Please design the housing round a pool cleaner's pulsing rubber sleeve. All positions are stations along the flow axis, in mm.

At station 48 it stands in the foot's Ø56.9 socket. The sleeve's flange, Ø52 and 4 thick with a 1.5 bead below, needs a recess 4.3 deep. The sleeve goes in from below; it is up to 38 wide and ends at 152. From it a Ø28 tube runs on upward. Round that comes an outer tube, Ø42 with a 2 mm wall, which ends at 156.5 and is cemented in; a notch 4 wide and 4 deep in its end, a quarter turn from the body's sockets, must set its angle. Suction in the gap between the tubes has to reach the sleeve's outside.

The body holds the housing at station 110, by Ø8.2 sockets on both sides, from 26 to 32.5 off the axis. A hose pull of 100 N arrives through the outer tube. Inside there's up to 0.3 bar of suction. It stays wet, in the dark. 20,000 a year.

The outer tube is to be cemented and no sun gets here, so I take ABS. The mould has two halves round a long core from below and a short one from above.

The wall is 2.4 mm. With 0.3 bar of suction inside, the hoop stress is 0.03 × 25 / 2.4 = 0.3 N/mm². The lower end widens to 56.6 mm for the flange's recess. From there the bore narrows upward, so both sleeve and core pass from below.

A floor at station 154 parts the sleeve's room from the tube's socket. Four curved ports in it, 2.6 mm wide, lie under the gap between the tubes and open about 195 mm². The socket is 13.5 mm deep, and a key on its floor enters the tube's notch.

Two pegs carry the hose's pull into the body. They are cored hollow to avoid sinks; 50 N on 32 mm² is 1.6 N/mm² of shear each. Bending counts for more: if the 50 N bear at the very tip, 7.5 mm from the wall, the root sees 375 N mm on 47 mm³, or 8 N/mm². ABS yields at some 40, so the pegs hold.

The model, in CadQuery:

```python
"""Valve chamber."""

import math
import cadquery as cq

DRAFT = 0.7
WALL = 2.5
SEAT_S = 48
PEG_S = 110
PEG_D = 8
PEG_Y = 32
CHAMBER_R, CHAMBER_BORE_R, CHAMBER_END_R, PORT_S, CHAMBER_TOP = 25, 22.6, 28.3, 154, 170
PORTS, PORT_R, PORT_W, PORT_ARC = 4, 17.4, 2.6, 55
OUTER_D = 42
OUTER_WALL = 2
OUTER_FROM = PORT_S + WALL
TUBE_NOTCH, TUBE_NOTCH_R = 4, 1.5  # in each end of the outer tube, for the key of its socket
INNER_D = 28
FLANGE_R = 26
FLANGE_ROOM = 4.3


def slope(degrees):
    return math.tan(math.radians(degrees))


def peg(at, y0, y1, d, draft=DRAFT):
    """A boss or a core pin along y at (x, z): d across at y0, and growing by the draft toward y1."""
    length = abs(y1 - y0)
    return cq.Solid.makeCone(d / 2, d / 2 + length * slope(draft), length,
                             cq.Vector(at[0], y0, at[1]), cq.Vector(0, y1 - y0, 0))


def tube_key(floor, way):
    """The key on a socket's floor, which enters the outer tube's notch from that way: it clocks the tube before the cement grabs."""
    half, top, r = TUBE_NOTCH / 2 - 0.06, TUBE_NOTCH - 0.3, OUTER_D / 2 - OUTER_WALL + 0.2
    flank = [(half, -0.5), (half - 0.03, top - TUBE_NOTCH_R), (half - TUBE_NOTCH_R + 0.3, top)]
    outline = [(r + 0.02 * z, side * y, floor + way * z) for side in (-1, 1) for y, z in flank[::side]]
    inner = cq.Wire.makePolygon([cq.Vector(*p) for p in outline], close=True)
    outer = cq.Wire.makePolygon([cq.Vector(OUTER_D / 2 + 0.8, y, z) for _, y, z in outline], close=True)
    return cq.Solid.makeLoft([inner, outer], True)


shoulder, socket = SEAT_S + FLANGE_ROOM, OUTER_D / 2 + 0.05
chamber = (
    cq.Workplane("XZ")
    .polyline([
        (FLANGE_R + 0.4, SEAT_S), (CHAMBER_END_R - 0.5, SEAT_S), (CHAMBER_END_R, SEAT_S + 0.7), (CHAMBER_END_R, shoulder + 1.8),
        (CHAMBER_R, shoulder + 3), (CHAMBER_R - 1, PORT_S),
        (socket + WALL, OUTER_FROM + 3), (socket + WALL - 0.1, CHAMBER_TOP), (socket + 0.6, CHAMBER_TOP),
        (socket + 0.12, CHAMBER_TOP - 1), (socket, OUTER_FROM),
        (INNER_D / 2 + 0.3, OUTER_FROM), (INNER_D / 2 + 0.3, PORT_S + 0.7), (INNER_D / 2 + 1, PORT_S), (CHAMBER_BORE_R - 1, PORT_S),
        (CHAMBER_BORE_R, shoulder),
        (FLANGE_R + 0.3, shoulder),
    ])
    .close()
    .revolve(360, (0, 0, 0), (0, 1, 0))
)

# Four curved ports let the suction between the tubes reach the outside of the diaphragm.
c, s = math.cos(math.radians(PORT_ARC / 2)), math.sin(math.radians(PORT_ARC / 2))
r_in, r_out = PORT_R - PORT_W / 2, PORT_R + PORT_W / 2
tip_x, tip_y = PORT_R * c - PORT_W / 2 * s, PORT_R * s + PORT_W / 2 * c
port = (
    cq.Workplane("XY", origin=(0, 0, PORT_S))
    .moveTo(r_in * c, -r_in * s)
    .threePointArc((r_in, 0), (r_in * c, r_in * s))
    .threePointArc((tip_x, tip_y), (r_out * c, r_out * s))
    .threePointArc((r_out, 0), (r_out * c, -r_out * s))
    .threePointArc((tip_x, -tip_y), (r_in * c, -r_in * s))
    .close()
    .extrude(WALL)
)
for k in range(PORTS):
    chamber = chamber.cut(port.rotate((0, 0, 0), (0, 0, 1), (k + 0.5) * 360 / PORTS))

chamber = chamber.union(cq.Workplane(obj=tube_key(OUTER_FROM, 1)))
for side in (-1, 1):
    boss = peg((0, PEG_S), side * PEG_Y, side * (CHAMBER_R - 1.5), PEG_D - 0.1)
    core = peg((0, PEG_S), side * (CHAMBER_R - 0.4), side * (PEG_Y + 1), PEG_D - 3.6)
    chamber = chamber.union(cq.Workplane(obj=boss)).cut(cq.Workplane(obj=core))

result = chamber
```
